This is the bottom plate of a racing quadcopter frame: four arms lie on it, and it runs forward as the floor of the camera bay. With the origin at the frame's middle and the nose toward −y, M3 screws come up into the arms at (±22.3, ±20.0), (±15.25, ±15.25) and (±5.7, ±8.8) mm and must also locate them, M3 standoffs stand at (±13, −76.5) and (±12, −29), and two camera side plates enter from above with tabs 5 mm long in y, 2 mm thick and 1.8 mm deep, centred at (±11, −68.2) and (±11, −44.7). A hard landing puts 1.6 kN of shear between one arm and the plate, 320 N at full thrust; the plate must be light and cheap, and 2,000 are needed a year.

Everything this plate meets is a hole or a slot, so it can be a flat piece routed from 2.5 mm sheet. The sheet is woven carbon fibre: phenolic laminate is light and cheaper, but too weak at the arm holes for a hard landing, as the sum below shows. The twelve arm holes are 3.1 mm, close on M3, because the screws also locate the arms. The four standoff holes can be easier, at 3.2 mm.

The tab slots are 2.1 x 5.1 mm, 0.1 mm over the tabs. A round cutter cannot leave a square corner, so each corner gets a 1 mm relief. A 0.3 mm chamfer on the top face leads the tabs in.

The outline reaches out in a lobe round each outer arm screw and narrows between them. Windows take out weight, with corners of 1.1 mm radius or more for the cutter.

At full thrust, two screws acting as pins press on their holes with 320 / (2 × 3 × 2.5) = 21 MPa. The landing raises that to 107 MPa. I don't count on phenolic to survive it: beside a pin, the edge of the hole is pulled about as hard as the pin presses, and phenolic tears at about 80 MPa, so the landing is a third too much. That is why the plate is woven carbon-fibre sheet, which at the same 2.5 mm bears well over 200 MPa at a hole and is nearly as light, though dearer. The landing still has to be tested, on the carbon plate.

The model, in FreeCAD:

```python
"""Lower plate."""

import math
import FreeCAD as App
import Part
from FreeCAD import Vector

DECK_T = 2.5  # thickness of this plate, woven carbon-fibre sheet
CAMERA_T = 2.0
M3_CLEAR = 3.2
M3_CLOSE = 3.1  # the three screws of an arm also pin it
LEAD_IN = 0.3
OUTER_BOLT_OUT = 8.5  # from the stack screw
BOLT_SPAN = 20.0  # from the outer bolt to the inner
FRONT_POSTS = [(13.0, -76.5), (12.0, -29.0)]
WHEELBASE = 315.0
MOTOR_Y = 91.5  # 7 inch propellers (177.8) pass each other by 5 mm
MOTOR_X = math.sqrt((WHEELBASE / 2) ** 2 - MOTOR_Y**2)
STACK_SQUARE = 30.5
CAMERA_GAP = 20.0  # 20 mm FPV cameras, and 19 mm ones with a washer at each side
STACK_SCREW = (STACK_SQUARE / 2, STACK_SQUARE / 2, 0)
ARM_RUN = Vector(MOTOR_X, MOTOR_Y, 0) - Vector(*STACK_SCREW)
STACK_SCREW_X = -ARM_RUN.Length
OUTER_BOLT_X = STACK_SCREW_X + OUTER_BOLT_OUT
INNER_BOLT_X = OUTER_BOLT_X - BOLT_SPAN
CAMERA_X = (CAMERA_GAP + CAMERA_T) / 2
TAB_L = 5.0
TAB_PLAY = 0.1
TAB_YS = (-68.2, -44.7)  # middles of the camera plates' tabs
RELIEF_D = 1.0  # lets a square tab into a routed corner
LOWER_OUTLINE = [(0, -83.8, 50), (16.7, -80.5, 3), (16.7, -58.5, 5), (15.2, -55, 5), (15.2, -41, 28), (33.5, -19.5, 7.5),
                 (17.2, 0, 6), (31, 18.5, 7.5), (26.5, 30.5, 7), (0, 18, 2)]
LOWER_WINDOWS = [[(0, -72, 5), (6.7, -65.5, 3), (0, -48.5, 1.5)], [(0, -26.8, 3), (5.3, -21, 1.5), (3, -16.8, 2)]]
LOWER_SIDE_WINDOW = [(8, -53, 1.1), (8, -40, 3), (3, -32, 1.1), (3, -42, 3)]


def other_side(corners):
    return [(-x, *rest) for x, *rest in reversed(corners)]


def whole(half):
    """A symmetric outline from its +x half."""
    return [*half, *(c for c in other_side(half) if c[0])]


def both_sides(points):
    return [(side * x, y) for x, y in points for side in (1, -1)]


def four(x, y):
    return [(x, y), (-x, y), (-x, -y), (x, -y)]


def on_arms(x):
    """Where a point of the arm's axis lies in the frame, on each of the four arms."""
    place = Vector(MOTOR_X, MOTOR_Y, 0) + ARM_RUN * (x / ARM_RUN.Length)
    return four(place.x, place.y)


def tab_slots():
    corners = four((CAMERA_T + TAB_PLAY) / 2, (TAB_L + TAB_PLAY) / 2)
    return [[(x + dx, y + dy, 0) for dx, dy in corners] for x, y in TAB_PLACES]


def corner_arc(before, corner, after):
    """The arc at a corner: its rounding, or the relief of a square corner, a little past its point."""
    point = Vector(corner[0], corner[1], 0)
    to_before = (Vector(before[0], before[1], 0) - point).normalize()
    to_after = (Vector(after[0], after[1], 0) - point).normalize()
    way = (to_before + to_after).normalize()
    half_angle = to_before.getAngle(to_after) / 2
    radius = corner[2]
    if radius:
        inward = radius / math.sin(half_angle)
        along = radius / math.tan(half_angle)
    else:
        radius = RELIEF_D / 2
        inward = 0.45 * RELIEF_D
        along = inward * math.cos(half_angle) + math.sqrt(radius**2 - (inward * math.sin(half_angle)) ** 2)
    return Part.Arc(point + to_before * along, point + way * (inward - radius), point + to_after * along).toShape()


def shape(corners):
    """The plate inside a list of corners: each is rounded by its radius, and relieved where that is 0."""
    arcs = [corner_arc(before, corner, after)
            for before, corner, after in zip(corners[-1:] + corners, corners, corners[1:] + corners[:1])]
    edges = []
    for arc, following in zip(arcs, arcs[1:] + arcs[:1]):
        start = arc.valueAt(arc.LastParameter)
        end = following.valueAt(following.FirstParameter)
        edges += [arc, Part.LineSegment(start, end).toShape()]
    return Part.Face(Part.Wire(edges)).extrude(Vector(0, 0, DECK_T))


def tab_mouths(solid):
    """The edges of the tab slots on the top face of a plate."""
    return [edge for edge in solid.Edges
            if edge.CenterOfMass.z > DECK_T - 0.01
            and any(abs(edge.CenterOfMass.x - x) < CAMERA_T and abs(edge.CenterOfMass.y - y) < TAB_L
                    for x, y in TAB_PLACES)]


def holes(places, diameter):
    return [Part.makeCylinder(diameter / 2, DECK_T + 2, Vector(x, y, -1)) for x, y in places]


OUTER_BOLTS, STACK_SCREWS, INNER_BOLTS = map(on_arms, (OUTER_BOLT_X, STACK_SCREW_X, INNER_BOLT_X))
TAB_PLACES = both_sides([(CAMERA_X, y) for y in TAB_YS])
LOWER_CUTOUTS = [*map(whole, LOWER_WINDOWS), LOWER_SIDE_WINDOW, other_side(LOWER_SIDE_WINDOW)]

plate = shape(whole(LOWER_OUTLINE))
plate = plate.cut([shape(corners) for corners in LOWER_CUTOUTS + tab_slots()])
plate = plate.makeChamfer(LEAD_IN, tab_mouths(plate))
plate = plate.cut(holes(OUTER_BOLTS + STACK_SCREWS + INNER_BOLTS, M3_CLOSE)
                  + holes(both_sides(FRONT_POSTS), M3_CLEAR))

result = plate
Part.show(result)
```
